Design the arm section that a small robot uses three times. At its joint axis it straddles a servo and lies on two discs, 20 and 19 mm across, whose outward faces are 52.5 mm apart. Each has four M2 threads on a 14 mm circle and an M3 centre screw that must be reached from outside. The 19 mm disc can slide along the axis, 0.5 mm inward and 0.3 mm outward. At one joint a flanged bearing replaces one disc: 8 mm outside, flange 9.5 mm, slipped in from outside. Parallel to the joint axis and 51.5 mm from it, a flat face bolts to the next section by four M2.5 screws on a 14 mm circle. The servo stalls at 1.7 N m. A 7.5 mm cable bundle is tied on 35 mm from the axis with a 2.5 mm tie. Volume: 4,500 a year.

Two cheeks and a web in one piece suit a folded U. I use 2 mm aluminium 5052-H32, which takes an inside radius of 2 mm, laser-cut, bent twice and anodised. The cheeks are 64 mm high and only 52.5 mm apart, so the second bend needs a gooseneck punch. Pushed in, the 19 mm disc leaves 0.5 mm for the U to go on; its screws then draw it out against the cheek, which allows the gap ±0.3 mm.

The cheeks are 25 mm wide with round ends. Each has an 8 mm hole on the axis, which lets the centre screw and its driver through and also seats the bearing. Both holes are reamed in line after anodising, so the coat doesn't tighten the seat, and their outer mouths have 0.3 mm chamfers. Eight 2.2 mm holes surround each, so a disc with four threads fits in 45° steps.

If one cheek takes the full 1.7 N m, the section through its holes sees about 10 MPa. The web is loaded harder, as it passes this torque to its screws in torsion: through its 3 mm hole, 22 mm of width is left, and the shear is 3 × 1,700 / (22 × 2²) = 58 MPa. The sheet yields at about 110 MPa in shear, so it holds with a factor of 1.9. A 3 mm hole 35 mm from the axis takes the tie.

The model, in FreeCAD:

```python
"""Long U, standing on its web: the web's outer face is z = 0, and the joint axis runs along y at z = 51.5."""

import FreeCAD as App
import Part
from FreeCAD import Vector
from math import cos, radians, sin

SHEET = 2  # also the inside radius of its bends
CLEAR = {2: 2.2, 2.5: 2.7, 3: 3.2, 4: 4.3}  # close clearance holes, by thread
HUB_HOLE, HUB_CIRCLE = 8, 14  # the face of a 25-tooth round servo horn
SPARE_HOLE, LEAD_IN = 3, 0.3
U_WIDTH, U_GAP, U_AXIS = 25, 52.5, 51.5  # U_AXIS: from the web's outer face to the joint
U_CHEEK_SPARES, U_WEB_SPARE_PITCH = (18, 35), 35


def polar(radius, angle):
    return radius * cos(radians(angle)), radius * sin(radians(angle))


def circle_of(diameter, count=4, start=0):
    return [polar(diameter / 2, start + 360 * k / count) for k in range(count)]


def holes(diameter, points, along):
    """Cylinders to cut round holes, from each point along a vector."""
    return [Part.makeCylinder(diameter / 2, along.Length, point, along) for point in points]


def channel(gap, height, sheet):
    """The section of a U, bent to an inside radius of one thickness."""
    inner, outer = gap / 2, gap / 2 + sheet
    bend_y, bend_z = inner - sheet, 2 * sheet

    def line(a, b):
        return Part.LineSegment(Vector(0, *a), Vector(0, *b)).toShape()

    def bend(radius, side, first, last):
        points = []
        for angle in (first, (first + last) / 2, last):
            y, z = polar(radius, angle)
            points.append(Vector(0, side * (bend_y + y), bend_z + z))
        return Part.Arc(*points).toShape()

    return Part.Face(Part.Wire([
        line((-outer, height), (-outer, bend_z)),
        bend(2 * sheet, -1, 0, -90),
        line((-bend_y, 0), (bend_y, 0)),
        bend(2 * sheet, 1, -90, 0),
        line((outer, bend_z), (outer, height)),
        line((outer, height), (inner, height)),
        line((inner, height), (inner, bend_z)),
        bend(sheet, 1, 0, -90),
        line((bend_y, sheet), (-bend_y, sheet)),
        bend(sheet, -1, -90, 0),
        line((-inner, bend_z), (-inner, height)),
        line((-inner, height), (-outer, height)),
    ]))


def u_bracket(gap, width, centre, screw_holes, cheek_spares=(), web_spares=()):
    section = channel(gap, centre + width, SHEET)
    section.translate(Vector(-width, 0, 0))
    bracket = section.extrude(Vector(2 * width, 0, 0))

    # the cheeks
    foot = Part.makePolygon([
        Vector(-width / 2, -gap, centre),
        Vector(-width / 2, -gap, 0),
        Vector(width / 2, -gap, 0),
        Vector(width / 2, -gap, centre),
    ])
    top = Part.Arc(
        Vector(width / 2, -gap, centre),
        Vector(0, -gap, centre + width / 2),
        Vector(-width / 2, -gap, centre),
    ).toShape()
    across = Vector(0, 2 * gap, 0)
    cheeks = Part.Face(Part.Wire(foot.Edges + [top])).extrude(across)
    bracket = bracket.common(cheeks)

    cutters = holes(HUB_HOLE, [Vector(0, -gap, centre)], across)
    cutters += holes(CLEAR[2], [Vector(x, -gap, centre + z) for x, z in circle_of(HUB_CIRCLE, screw_holes)], across)
    cutters += holes(SPARE_HOLE, [Vector(0, -gap, centre - down) for down in cheek_spares], across)

    # the web's holes
    up = Vector(0, 0, SHEET + 2)
    cutters += holes(HUB_HOLE, [Vector(0, 0, -1)], up)
    cutters += holes(CLEAR[2.5], [Vector(x, y, -1) for x, y in circle_of(HUB_CIRCLE)], up)
    cutters += holes(SPARE_HOLE, [Vector(0, y, -1) for y in web_spares], up)
    return bracket.cut(cutters).removeSplitter()


bracket = u_bracket(U_GAP, U_WIDTH, U_AXIS, 8, U_CHEEK_SPARES, (-U_WEB_SPARE_PITCH / 2, U_WEB_SPARE_PITCH / 2))
seats = [
    e for e in bracket.Edges
    if isinstance(e.Curve, Part.Circle)
    and abs(e.Curve.Radius - HUB_HOLE / 2) < 0.01
    and e.Curve.Center.z > U_AXIS - 1
    and abs(e.Curve.Center.y) > U_GAP / 2 + SHEET - 0.01
]

result = bracket.makeChamfer(LEAD_IN, seats)
Part.show(result)
```
